Four ultrasonic sensors look forward from under the front of a robot's upper tray. The part that holds them also stiffens the front of the tray's support pan. Datum: middle of the pan's front edge, at its underside.

- The pan is 388 mm wide and 27 mm high, open at the front. The tray's underside is 29 mm up.
- M4 screws enter from below, 9 mm behind the edge, at x 0 and ±122. The outer two go into stiff bars that carry the pan.
- The sensors have M18 threads and sit at x ±58 and ±174, 13.5 mm up. Each is clamped by a nut behind.
- Guests see this face, so its ends should not look cut off.

A guest may press down with 100 N midway between the bars. Wiped daily. 300 a year.

A channel gives a face for the sensors and lips for stiffness in one piece. It is laser-cut from 1.5 mm aluminium 5052-H32, folded twice and powder coated against daily wiping.

The inside is 27.3 mm high, 0.3 mm more than the pan. About 0.08 mm of powder on each inside face leaves 27.14 mm, which slips over the pan's front; an inside of 27 mm would be 0.16 mm too tight. The powder between lower lip and pan sets the channel 0.08 mm lower, which makes up for the powder on its top, so the top stays 0.2 mm below the tray. Where a fold strays by a tenth or two, the thin lips give. The lower lip is 22 mm deep and holds the three 4.5 mm screw holes. The upper lip is 15 mm.

With 100 N midway across 244 mm the bending moment is 6.1 N m. The channel's section modulus is about 827 mm³, so the stress is 7.4 MPa. At the inner sensor holes the moment is half that, so they do no harm.

The sensor holes are 18.3 mm for the M18 threads. At both ends the face alone runs on by 17 mm and sweeps upward in a 30 mm arc, which finishes the visible edge.

The part in FreeCAD (millimetres):

```python
"""Sensor bar. The front is -y, and z is up from the pan's underside; y counts from the robot's middle, so the pan's front edge is at y -480."""

import math
import FreeCAD as App
import Part
from FreeCAD import Vector

X = Vector(1, 0, 0)
Y = Vector(0, 1, 0)
CLEAR = {3: 3.4, 4: 4.5, 5: 5.5, 6: 6.6, 8: 9, 10: 10.5}  # clearance holes
ARM_X = 188
FOREARM_Z = 905
TOE_IN = 8
WRIST_R = 25
SONAR_HOLE = 18.3
UPPER_Z = 959
SHEET_T = 1.5
SIDE_T = 2
FRAME_HALF = 194
FRAME_Z = FOREARM_Z + WRIST_R
BAR_Y, BAR_LIPS, BAR_SONARS, BAR_SCREW_Y = -485, (22, 15), (-174, -58, 58, 174), -471
BAR_EAR, BAR_EAR_R = 17, 30  # its face sweeps up and out at both ends
BAR_PLAY = 0.3  # its inside is that much higher than the pan, for the powder on both inside faces

FRAME_H = UPPER_Z - SIDE_T - FRAME_Z
BAR_MID, BAR_TOP = FRAME_H / 2, FRAME_H + BAR_PLAY + SHEET_T
BAR_SCREWS = [(s * (ARM_X + BAR_SCREW_Y * math.tan(math.radians(TOE_IN))), BAR_SCREW_Y) for s in (1, -1, 0)]  # the outer two go into the beams

section = [
    (BAR_Y + BAR_LIPS[1], BAR_TOP),
    (BAR_Y, BAR_TOP),
    (BAR_Y, -SHEET_T),
    (BAR_Y + BAR_LIPS[0], -SHEET_T),
    (BAR_Y + BAR_LIPS[0], 0),
    (BAR_Y + SHEET_T, 0),
    (BAR_Y + SHEET_T, BAR_TOP - SHEET_T),
    (BAR_Y + BAR_LIPS[1], BAR_TOP - SHEET_T),
]
points = [Vector(-FRAME_HALF, y, z) for y, z in section]
bar = Part.Face(Part.makePolygon(points + points[:1])).extrude(X * (2 * FRAME_HALF))
# the bends, outside and inside
for y, radius in ((BAR_Y, 2 * SHEET_T), (BAR_Y + SHEET_T, SHEET_T)):
    bends = [e for e in bar.Edges if e.Length > FRAME_HALF and abs(e.CenterOfMass.y - y) < 1e-4]
    bar = bar.makeFillet(radius, bends)

low, high = 2 * SHEET_T, BAR_TOP - 3 * SHEET_T
start = Vector(FRAME_HALF, BAR_Y, low)
tip = Vector(FRAME_HALF + BAR_EAR, BAR_Y, high)
corner = Vector(FRAME_HALF, BAR_Y, high)
chord = tip - start
sagitta = BAR_EAR_R - math.sqrt(BAR_EAR_R**2 - (chord.Length / 2) ** 2)
middle = (start + tip) * 0.5 + Vector(chord.z, 0, -chord.x) * (sagitta / chord.Length)
outline = Part.Wire([
    Part.Arc(start, middle, tip).toShape(),
    Part.LineSegment(tip, corner).toShape(),
    Part.LineSegment(corner, start).toShape(),
])
ear = Part.Face(outline).extrude(Y * SHEET_T)
ear = ear.makeFillet(SHEET_T, [max(ear.Edges, key=lambda e: e.CenterOfMass.x)])
bar = bar.multiFuse([ear, ear.mirror(Vector(0, 0, 0), X)]).removeSplitter()

holes = [Part.makeCylinder(SONAR_HOLE / 2, 4 * SHEET_T, Vector(x, BAR_Y - 2 * SHEET_T, BAR_MID), Y) for x in BAR_SONARS]
holes += [Part.makeCylinder(CLEAR[4] / 2, 4 * SHEET_T, Vector(x, y, -2 * SHEET_T)) for x, y in BAR_SCREWS]
bar = bar.cut(holes)

result = bar
Part.show(result)
```
